- Hand lever that pulls a motorcycle's clutch cable; outdoors, among bright chrome. 12,000 a year.
- Datum: bar axis = x, switch housing from x = 0 outboard; y forward; z = 0 at mid-slot.
- Bracket: slot 18 mm wide; floor at x = -5.6 up to y = 48, then at x = -13, where it stops the lever at rest.
- Pivot (4.5, 39.3): sleeve, 11.5 mm outside when fitted.
- Cable pin (-2, 64.5): 9.3 mm. Eyelet on it: 4.5 mm thick, 16 mm across, pulled toward -x with 400 N, or 1,060 N if the cable seizes.
- Spring clip: needs a floor at z = 5.8. It is 8.6 mm wide, 12 mm near the screw, and runs from an M3 × 8 screw at (25.7, 72.7) 31 mm toward 218°, then 12 mm toward 180°.
- Housing: 50 mm wide, 28 mm from the axis. Then a 32 mm grip, which ends the pull at 28.8°. Never pass x = 180.
- Hand: 250 N, 107 mm from the pivot; 90 mm of straight finger face; blunt end, at least 16 mm.

Thick shoulder, thin blade and solid ball in one piece suit gravity casting. A356, heat treated to T6, carries the squeeze: 11.4 N m at the dog-leg gives about 65 MPa. Polishing and chrome follow.

The dog-leg passes in front of the housing, then drops toward the grip. The blade's hollow back saves weight. The ball is 19.6 mm across and reaches x = 176 at worst. That limit leaves about 80 mm of straight finger face, short of the 90 asked.

In the slot the lever is 15 mm thick, with raised pads round both bores that bring it to 17.8 mm. Only these pads are faced to fit. A 5 mm sawn slot takes the eyelet and leaves two feet, each with a milled toe at x = -13, so the stop load is even on both sides of the cable.

The clip's pocket is milled, since its depth sets the clip's force.

The model, in FreeCAD:

```python
"""Lever."""

from math import cos, radians, sin, tan

import FreeCAD as App
import Part
from FreeCAD import Vector

PIVOT = (4.5, 39.3)
CABLE_FLOOR = -13
PULL = 28.8  # degrees from rest until the blade meets the motorcycle's 32 mm grip, after 12.9 mm of cable
TONGUE_Z = 7.5
PAD_Z, HUB_PAD, ANCHOR_PAD = 8.9, (8.7, 8), (8.5, 6.5)  # radius at the foot and at the face
HUB_BORE = 11.5
TONGUE = [(-5.2, 28.9, 9.3), (9, 30.4, 8), (20, 40.3, 0.8), (6.9, 49.8, 6), (16.4, 57.6, 10), (24, 59.9, 0), (28, 70, 0),
          (19.5, 81.5, 0), (CABLE_FLOOR - 1.3, 75.4, 1.2), (CABLE_FLOOR - 1.3, 69, 2), (CABLE_FLOOR + 1, 66, 3),
          (CABLE_FLOOR + 1, 50, 2.5), (-4.4, 50, 1.5)]
ANCHOR_R, ANCHOR_ANGLE, ANCHOR_BORE = 26, 90 + PULL / 2, 9.5  # for a 3/8 inch cable eyelet
EYELET_W, EYELET_R, EYELET_AT = 5, 30, (-21, 72)  # sawn slot between the feet
CLIP_SCREW, CLIP_ANGLE = (25.7, 72.7), 218
CLIP_KNEE, CLIP_TURN = 31, -38  # so far from the screw the clip turns off between pivot and anchor
POCKET_Z, POCKET_W = 5.8, 9.525  # the clip's seat is milled, since its height sets the clip's force
POCKET_WINGS, POCKET_TAIL = [(195, 10), (228, 10)], 20  # heading and length from the screw; length from the knee
CLIP_THREAD = 3
CLIP_TAP_DRILL = 2.5
CLIP_TAP_DEPTH = 7
CLIP_DRILL_DEPTH = 9
BALL, BALL_R, BALL_ANGLE = (151.4, 107.2), 9.8, 52
NECK = [(22.9, 59.4, 10.5, 24.6, 12.8, 1.6, 0, 0.92), (27.5, 60.2, 5, 25.2, 12.8, 1.6, 0, 0.9), (33.5, 61, -3, 22, 12.8, 1.6, 0, 0.86),
        (40, 60.6, -14, 16.4, 12.9, 1.5, 0, 0.79), (47, 58.3, -23, 13.2, 13.1, 1.4, 0.4, 0.7), (55, 54.6, -20, 11.6, 13.3, 1.2, 1.6, 0.62),
        (64, 53, 0, 11, 13.2, 1.2, 2.6, 0.6), (73.5, 55.5, 20, 10.4, 12.8, 1.2, 2.8, 0.58)]
BLADE = [(83, 60, 26, 10.5, 12.1, 1.2, 2.6, 0.58), (133, 84, 26, 7.9, 7.7, 1.2, 0.9, 0.58)]
THROAT = [(141, 87.8, 29, 7.7, 7.2, 1.8, 0.3, 0.56), (147.3, 91.2, 37, 9.3, 7.5, 3.5, 0, 0.56),
          (152.2, 94.7, 46, 13.4, 8.4, 6.5, 0, 0.56), (156.1, 98.2, 52, 18, 9.3, 8.9, 0, 0.56)]
CIRCLE = 0.5523  # fullness of a round section
UP = Vector(0, 0, 1)


def along(start, heading, length):
    return start[0] + length * cos(radians(heading)), start[1] + length * sin(radians(heading))


ANCHOR = along(PIVOT, ANCHOR_ANGLE, ANCHOR_R)
KNEE = along(CLIP_SCREW, CLIP_ANGLE, CLIP_KNEE)


def outline(corners, z=0, inset=0):
    """A wire through corners (x, y, radius), anticlockwise, at height z and moved inward by inset."""
    points = [Vector(x, y, z) for x, y, _ in corners]
    bends = []
    for k, (_, _, radius) in enumerate(corners):
        before = (points[k] - points[k - 1]).normalize()
        after = (points[(k + 1) % len(points)] - points[k]).normalize()
        corner = points[k] + UP.cross(before + after) * (inset / (1 + before.dot(after)))
        if radius:
            half_turn = before.getAngle(after) / 2
            radius -= inset if before.cross(after).z > 0 else -inset
            trim = radius * tan(half_turn)
            middle = corner + (after - before).normalize() * (radius / cos(half_turn) - radius)
            bends.append([corner - before * trim, middle, corner + after * trim])
        else:
            bends.append([corner])
    edges = []
    for k, bend in enumerate(bends):
        edges.append(Part.LineSegment(bends[k - 1][-1], bend[0]).toShape())
        if len(bend) == 3:
            edges.append(Part.Arc(*bend).toShape())
    return Part.Wire(edges)


def lever_rows():
    """All sections from shoulder to tip: the blade tapers evenly, and the last ones lie on the ball."""
    blade = [tuple(a + (b - a) * k / 6 for a, b in zip(*BLADE)) for k in range(7)]
    ball = []
    for latitude in (0, 20, 40, 56, 70, 82):
        r = BALL_R * cos(radians(latitude))
        centre = along(BALL, BALL_ANGLE, BALL_R * sin(radians(latitude)))
        ball.append((*along(centre, BALL_ANGLE - 90, r), BALL_ANGLE, 2 * r, r, r, 0, CIRCLE))
    return NECK + blade + THROAT + ball


def section(x, y, heading, thick, high, widest, hollow, full, lean=0):
    """The upper half of a section: hollow toward the grip, convex toward the fingers. Square ones take draft."""
    draft = (full - CIRCLE) * high / 10
    back = [(hollow, 0), (hollow + draft, full * high), (widest - full * (widest - draft) - 1.3 * hollow, high), (widest, high)]
    front = [(widest, high), (widest + full * (thick - widest), high), (thick - draft, full * high), (thick, 0)]
    h, tilt = radians(heading), radians(lean)
    across = Vector(-sin(h), cos(h), 0)
    upward = Vector(sin(tilt) * cos(h), sin(tilt) * sin(h), cos(tilt))
    edges = []
    for poles in (back, front):
        curve = Part.BezierCurve()
        curve.setPoles([Vector(x, y, 0) + across * u + upward * v for u, v in poles])
        edges.append(curve.toShape())
    start, end = [Vector(x, y, 0) + across * u for u in (thick, hollow)]
    edges.append(Part.LineSegment(start, end).toShape())
    return Part.Wire(edges)


def lever_half(stock=0):
    """The upper half of the lever as cast, with stock on the pads."""
    shoulder, *rows = lever_rows()
    sections = [section(*shoulder, lean=2), *[section(*row) for row in rows]]
    blade = Part.makeLoft(sections, True, False, False, 8)
    tongue = Part.makeLoft([outline(TONGUE), outline(TONGUE, TONGUE_Z, TONGUE_Z * tan(radians(2)))], True, True)
    half = blade.fuse(tongue)
    root = Vector(*along(shoulder[:2], shoulder[2] + 90, shoulder[3] / 2), TONGUE_Z)
    edge = min(half.Edges, key=lambda e: e.CenterOfMass.distanceToPoint(root))
    half = half.makeFillet(1.5, [edge])
    high = PAD_Z - TONGUE_Z
    for centre, (foot, face) in [(PIVOT, HUB_PAD), (ANCHOR, ANCHOR_PAD)]:
        foot_at = Vector(*centre, TONGUE_Z)
        pad = Part.makeCone(foot, face - (foot - face) * stock / high, high + stock, foot_at)
        pad.rotate(foot_at, UP, -90)  # the anchor pad's seam falls in the clip's pocket
        half = half.fuse(pad)
    return half


def slot(start, heading, length):
    """A milled run of the pocket, with round ends about start and the point at length."""
    a, b = Vector(*start, POCKET_Z), Vector(*along(start, heading, length), POCKET_Z)
    tip = Vector(*along((0, 0), heading, POCKET_W / 2), 0)
    side = Vector(*along((0, 0), heading + 90, POCKET_W / 2), 0)
    wire = Part.Wire([
        Part.LineSegment(a - side, b - side).toShape(),
        Part.Arc(b - side, b + tip, b + side).toShape(),
        Part.LineSegment(b + side, a + side).toShape(),
        Part.Arc(a + side, a - tip, a - side).toShape(),
    ])
    return Part.Face(wire).extrude(UP * 10)


half = lever_half()
lever = half.fuse(half.mirror(Vector(0, 0, 0), UP))
lever = lever.cut(Part.makeBox(10, 400, 400, Vector(CABLE_FLOOR - 10, -200, -200)))
lever = lever.cut(Part.makeCylinder(HUB_BORE / 2, 100, Vector(*PIVOT, -50)))
lever = lever.cut(Part.makeCylinder(ANCHOR_BORE / 2, 100, Vector(*ANCHOR, -50)))
eyelet = Part.makeCylinder(EYELET_R, EYELET_W, Vector(*EYELET_AT, -EYELET_W / 2))
eyelet.rotate(Vector(*EYELET_AT, 0), UP, 180)  # the seam stays clear of the lever
lever = lever.cut(eyelet)

runs = [(KNEE, CLIP_ANGLE + CLIP_TURN, POCKET_TAIL), (CLIP_SCREW, CLIP_ANGLE, CLIP_KNEE)]
slots = [slot(*run) for run in runs + [(CLIP_SCREW, *wing) for wing in POCKET_WINGS]]
pocket = slots[0].multiFuse(slots[1:]).removeSplitter()
lever = lever.cut(pocket)

seat = Vector(*CLIP_SCREW, POCKET_Z)
lever = lever.cut(Part.makeCylinder(CLIP_THREAD / 2, CLIP_TAP_DEPTH, seat, Vector(0, 0, -1)))
lever = lever.cut(Part.makeCylinder(CLIP_TAP_DRILL / 2, CLIP_DRILL_DEPTH, seat, Vector(0, 0, -1)))

result = lever.removeSplitter()
Part.show(result)
```
